- Holds up one corner of a drone's removable top cover and takes the screw that fastens it.
- Stands on the deck plate, over an M6 stud that projects 11 mm.
- The cover's inside face is 81.5 mm above the deck. A 1 mm retaining washer stays on the cover screw, between cover and post.
- The cover screw is M6 and reaches 10.8 mm below that washer.
- The cover comes off at every battery change, by hand; the post must not unscrew with it.
- Outdoors, under the cover. 600 a year.

Deck to cover is 81.5 mm, less the 1 mm washer, so the post is 80.5 mm long. I cut it from 12.7 mm hexagon bar in 6061: the flats take a spanner, so it can be tightened hard on its stud and stays there when the cover screw is undone. The bar needs no turning on its outside, only facing to length and tapping.

Both ends have the same M6 hole with 14 mm of thread. That takes the 11 mm stud and the 10.8 mm of screw without either bottoming, and the post can go in either way up. The 12.7 mm end face also gives the washer a full seat.

The model, in CadQuery:

```python
"""Cover post."""

from math import cos, radians, tan
import cadquery as cq

SHEET = 2.28
DECK_UNDER = 980
DECK_TOP = DECK_UNDER + SHEET
POST_AF = 12.7
POST_THREAD = 14
COVER_WALL = 2.2
COVER_Z = 1018
SCREW_PAD_H = 48
PITCH = {3: 0.5, 4: 0.7, 5: 0.8, 6: 1, 8: 1.25}
CORE = {3: 2.5, 4: 3.3, 5: 4.2, 6: 5, 8: 6.8}


def tapped(size, thread):
    """A tapped hole, drilled three pitches deeper than its thread."""
    r, mouth = CORE[size] / 2, size / 2
    depth = thread + 3 * PITCH[size]
    side = [
        (0, -1),
        (mouth, -1),
        (mouth, thread),
        (r, thread),
        (r, depth),
        (0, depth + r * tan(radians(31))),
    ]
    return cq.Workplane("XZ").polyline(side).close().revolve(360, (0, 0, 0), (0, 1, 0))


COVER_WASHER = 1
POST_H = COVER_Z + SCREW_PAD_H - COVER_WALL - COVER_WASHER - DECK_TOP
height = POST_H

hole = tapped(6, POST_THREAD)
post = (
    cq.Workplane("XY")
    .polygon(6, POST_AF / cos(radians(30)))
    .extrude(height)
    .cut(hole)
    .cut(hole.mirror("XY", (0, 0, height / 2)))
)

result = post
```
